At each top corner of a kiosk's screen housing, a hollow side rail meets a hollow top cap and leaves an open end. Design the piece that closes it and lines the two up. It is in plain view, beside silver anodised aluminium.

Datum: the rail's inner face, mid-depth, at the rail's top end; x points outward.
- Rail: 11 mm wide, 50 mm deep, outer corners R10. Its cavity is free from x 4.5 to 9. Its outer corners are R8, so it is 44 mm deep at x 4.5 and 30 mm at x 9.
- Cap: starts at x -20.5 and runs inward. Its 3 mm top skin lies above the datum. Below it is a tunnel 25 mm wide and 9 mm high.
- A frame tube ends 11 mm below the datum, from x 0 to -20.

The cap is lowered with one of these already in each end and then screwed down. Loads are knocks by hand. Indoors; 600 a year.

One piece has to fill a visible corner and reach into two different hollows, so I mould it in ABS and paint it silver.

The head is 31 x 50 x 3 mm, flush with the cap's skin, with the rail's R10 corners. It stops 0.5 mm short of the cap.

Below it, a ribbed tongue goes 16 mm down into the rail, and a channel 24.4 mm wide and 8.7 mm high enters the cap's tunnel by 16.5 mm. The tongue has 0.3 mm of play at each side across the rail's width, the channel 0.3 mm at each side and below. From front to rear, the tongue's flat wall lines the rail up with the cap: it is 41.2 mm wide, which leaves 0.45 mm either way before it meets the cavity's R8 corners. A wall that ends at the ribs, 30.4 mm wide, would let the tongue shift 2.5 mm either way. Once the cap is screwed down, the tongue stops the key from sliding out and the tunnel stops it from lifting, so it needs no fastener of its own.

Below the head, walls start at 1.8 mm and thin to 1.2 mm at the tongue's tip. Head and legs taper by 1 degree away from the head's underside, so a plain two-plate tool parts there without slides.

The part in CadQuery (millimetres):

```python
"""Corner key. Closes the rail and the frame tube, with a tongue in the rail and a channel in the cap."""

import cadquery as cq

SLAB_D = 50
RAIL_W, RAIL_R = 11, 10
RAIL_WALL = 2
RAIL_PAD = 4.5
TUBE_W = 20
CAP_T = 3
CAP_BOX_H = 11
CAP_WALL = 2
KEY_L, KEY_W, KEY_WALL, KEY_PLAY, KEY_DRAFT = 16, 24.4, 1.8, 0.3, 1
TONGUE_W = 41.2  # leaves 0.45 to the front and rear in the rail's rounded cavity
SIDES = (-1, 1)

head = (
    cq.Sketch()
    .push([((RAIL_W - TUBE_W) / 2, 0)])
    .rect(RAIL_W + TUBE_W, SLAB_D)
    .reset()
    .vertices(">X")
    .fillet(RAIL_R)
)
key = cq.Workplane("XY").placeSketch(head).extrude(CAP_T, taper=KEY_DRAFT)

# tongue and ribs
tongue_x = RAIL_PAD + KEY_PLAY
rib_l = RAIL_W - RAIL_WALL - RAIL_PAD - 2 * KEY_PLAY
tongue = (
    cq.Sketch()
    .push([(tongue_x + KEY_WALL / 2, 0)])
    .rect(KEY_WALL, TONGUE_W)
    .reset()
    .push([(tongue_x + rib_l / 2, s * (KEY_W + 6 - KEY_WALL) / 2) for s in SIDES])
    .rect(rib_l, KEY_WALL)
    .reset()
    .clean()
    .vertices()
    .fillet(0.6)
)
key = key.union(cq.Workplane("XY").placeSketch(tongue).extrude(-KEY_L, taper=KEY_DRAFT))

walls = (
    cq.Sketch()
    .push([(-1 - (TUBE_W + KEY_L) / 2, s * (KEY_W - KEY_WALL) / 2) for s in SIDES])
    .rect(TUBE_W + KEY_L, KEY_WALL)
    .reset()
    .vertices()
    .fillet(0.6)
)
key = key.union(
    cq.Workplane("XY")
    .placeSketch(walls)
    .extrude(CAP_WALL + KEY_PLAY - CAP_BOX_H, taper=KEY_DRAFT)
)

key = key.union(
    cq.Workplane("XY")
    .center(2 - TUBE_W - KEY_L / 2, 0)
    .rect(KEY_L, KEY_W - KEY_WALL)
    .extrude(-KEY_WALL, taper=KEY_DRAFT)
)

result = key
```
